Fingers hold this insulating sleeve to plug a measuring pin into a live terminal block of up to 1000 V and pull it out again. It enters a 5.5 mm socket, stops on the socket's floor, and has to pass a 5.6 mm wide slot in a cover just outside; from that floor backwards it holds the pin's 3.2 mm shank, 6 mm long. A test lead 2.5 mm over its insulation runs out at the back and is threaded through before it is soldered to the pin, in a yearly run of 100,000.

The sleeve is a plain body of revolution in red PA6 V0, moulded along its axis, so it needs no slide.

The 5.2 mm collar guides it in the socket and clears the cover's slot. It runs 12 mm back to a finger guard, 10 mm across and 1.5 mm thick; behind that the body is 4.6 mm. The total length of 29.5 mm leaves 16 mm behind the guard to grip.

Without the guard, nothing stops the fingers from sliding forward to the cover. The socket slants, so on the sleeve's underside they are then only about 5 mm along the surface from the live shank, where 1000 V needs 14 mm of creepage. With it, the way is 0.9 mm across the front end, 12 mm along the collar, 2.4 mm up the guard and 1.5 mm over its rim, about 17 mm in all. The slant also brings the guard's upper edge nearest to the cover, and 12 mm of collar keeps it 1 mm clear. The collar tapers from 5.2 mm at the guard to 5.0 mm at the front, so the mould parts at the guard and still needs no slide.

The front bore is 3.15 mm, 0.05 mm under the shank, so the pin presses in and stays. At 6 mm it steps down to 2.7 mm, which stops the shank and lets the lead through. The rear bore widens to 3.0 mm at the back, so each of the two core pins draws out of its own end and they meet at the step. The wall is about 0.95 mm round the shank and thins to 0.6 mm at the rear end.

The model, in CadQuery:

```python
"""Test sleeve. Its axis is Z, which runs backwards; the socket's floor is at Z = 13."""

import cadquery as cq

PLUG_SEAT = 13
PLUG_END = 42.5
SHANK_D = 3.2
SHANK_L = 6
SHANK_PRESS = 0.05
COLLAR_D, COLLAR_L, SLEEVE_D, LEAD_D = 5.2, 12, 4.6, 2.7  # a test lead is threaded through the sleeve and soldered before the pin is pressed in
GUARD_D, GUARD_T = 10, 1.5  # keeps the fingers 14 mm of creepage from the shank; the mould parts at its front face

bore, step = (SHANK_D - SHANK_PRESS) / 2, PLUG_SEAT + SHANK_L
sleeve = (
    cq.Workplane("XZ")
    .polyline([
        (bore, PLUG_SEAT),
        (COLLAR_D / 2 - 0.1, PLUG_SEAT),
        (COLLAR_D / 2, PLUG_SEAT + COLLAR_L),
        (GUARD_D / 2, PLUG_SEAT + COLLAR_L),
        (GUARD_D / 2 - 0.02, PLUG_SEAT + COLLAR_L + GUARD_T),
        (SLEEVE_D / 2, PLUG_SEAT + COLLAR_L + GUARD_T),
        (SLEEVE_D / 2 - 0.17, PLUG_END),
        (LEAD_D / 2 + 0.17, PLUG_END),
        (LEAD_D / 2, step),
        (bore, step),
    ])
    .close()
    .revolve(360, (0, 0, 0), (0, 1, 0))
)

result = sleeve
```
